- Drives one wrist axis of a robot from a servo motor.
- All distances run forward from the motor's mounting face.
- Motor shaft: 14 mm across, from a shoulder at 14 mm to its end at 64 mm, with a 5 mm key and an M5 thread in the end.
- Driven wheel: module 1.5, 47 teeth, at 43–53 mm, its axis 54 mm from the motor's.
- Two other wheels turn on that same axis: one of 66 mm tip diameter at 28–38 mm, and one of 81 mm at 55–65 mm.
- The motor must pull straight back with the pinion on it, through a 44 mm hole, with all wheels in place.
- 3.2 N m lasting, 9.6 N m peak, about 4,070 rpm, in grease.
- 200 needed a year.

Centres of 54 mm at module 1.5 make 72 teeth in the pair, so the pinion has 25. Its 40.5 mm tip circle passes the 44 mm hole. On the way back it also passes the 66 mm wheel: 20.25 + 33 = 53.25 mm, against 54.

The teeth are 10 mm wide. At the peak they carry 9.6 / 0.01875 = 512 N, about 100 MPa at the root. Hardened and ground 42CrMo4 takes that, and the wear at 4,070 rpm.

A 29 mm hub behind the teeth reaches the shaft's shoulder. A 12 mm nose in front ends at 65 mm, 1 mm past the shaft, so a washer and the M5 end screw draw the pinion tight. Both are 24 mm across: the nose clears the 81 mm wheel by 1.5 mm, and 2.7 mm of metal stays over the keyway. The 13.99 mm bore gives a light press, so the key doesn't rattle when the motor reverses.

The model, in CadQuery:

```python
"""J5 pinion. Its z = 0 is the teeth's rear face, 43 mm in front of the motor's mounting face; +z runs forward."""

import math
import cadquery as cq

LEAD_IN = 0.5
SMALL_PRESS = 0.01  # off the pinion's bore; the shaft has a shoulder too
BACKLASH = 0.1


def polar(r, angle):
    return r * math.cos(math.radians(angle)), r * math.sin(math.radians(angle))


def half_tooth(module, teeth, r):
    """Half the angle that an involute tooth fills at radius r."""
    pressure = math.radians(20)
    roll = math.acos(min(1, module * teeth / 2 * math.cos(pressure) / r))
    return math.degrees((math.pi / 2 - BACKLASH / module) / teeth + math.tan(pressure) - pressure - math.tan(roll) + roll)


def spur_teeth(module, teeth, width):
    root, tip = module * (teeth / 2 - 1.25), module * (teeth / 2 + 1)
    start = module * teeth / 2 * math.cos(math.radians(20))
    middle = (start + tip) / 2
    foot, waist, crest = (half_tooth(module, teeth, r) for r in (start, middle, tip))
    outline = cq.Workplane("XY").moveTo(*polar(root, -foot))
    for k in range(teeth):
        mid = k * 360 / teeth
        if k:
            outline = outline.lineTo(*polar(root, mid - foot))
        outline = (
            outline.lineTo(*polar(start, mid - foot))
            .threePointArc(polar(middle, mid - waist), polar(tip, mid - crest))
            .lineTo(*polar(tip, mid + crest))
            .threePointArc(polar(middle, mid + waist), polar(start, mid + foot))
            .lineTo(*polar(root, mid + foot))
        )
    return outline.close().extrude(width)


def keyway_top(bore, width):
    return bore / 2 + width / 2 - 0.2


MOTOR_SHAFT, MOTOR_KEY = 14, 5
MOTOR_SHOULDER = 14
GEAR_PLANES, GEAR_W = (55, 43, 28), 10  # J4, J5, J6, from the motors' faces

module, teeth = 1.5, 25
hub = 24
hub_l = GEAR_PLANES[1] - MOTOR_SHOULDER
nose = GEAR_PLANES[0] - GEAR_PLANES[1]
bore = MOTOR_SHAFT - SMALL_PRESS
length = hub_l + GEAR_W + nose

# Teeth from z = 0 up, the hub below and the nose above.
rear = cq.Workplane("XY", origin=(0, 0, -hub_l))
gear = spur_teeth(module, teeth, GEAR_W).union(rear.circle(hub / 2).extrude(length))

# Bore with a lead-in at both ends
gear = gear.cut(rear.circle(bore / 2).extrude(length))
gear = gear.faces("<Z or >Z").edges(cq.selectors.RadiusNthSelector(0)).chamfer(LEAD_IN)

# Keyway: DIN 6885, JS9
keyway = rear.rect(keyway_top(bore, MOTOR_KEY), MOTOR_KEY, centered=(False, True)).extrude(length)

result = gear.cut(keyway)
```
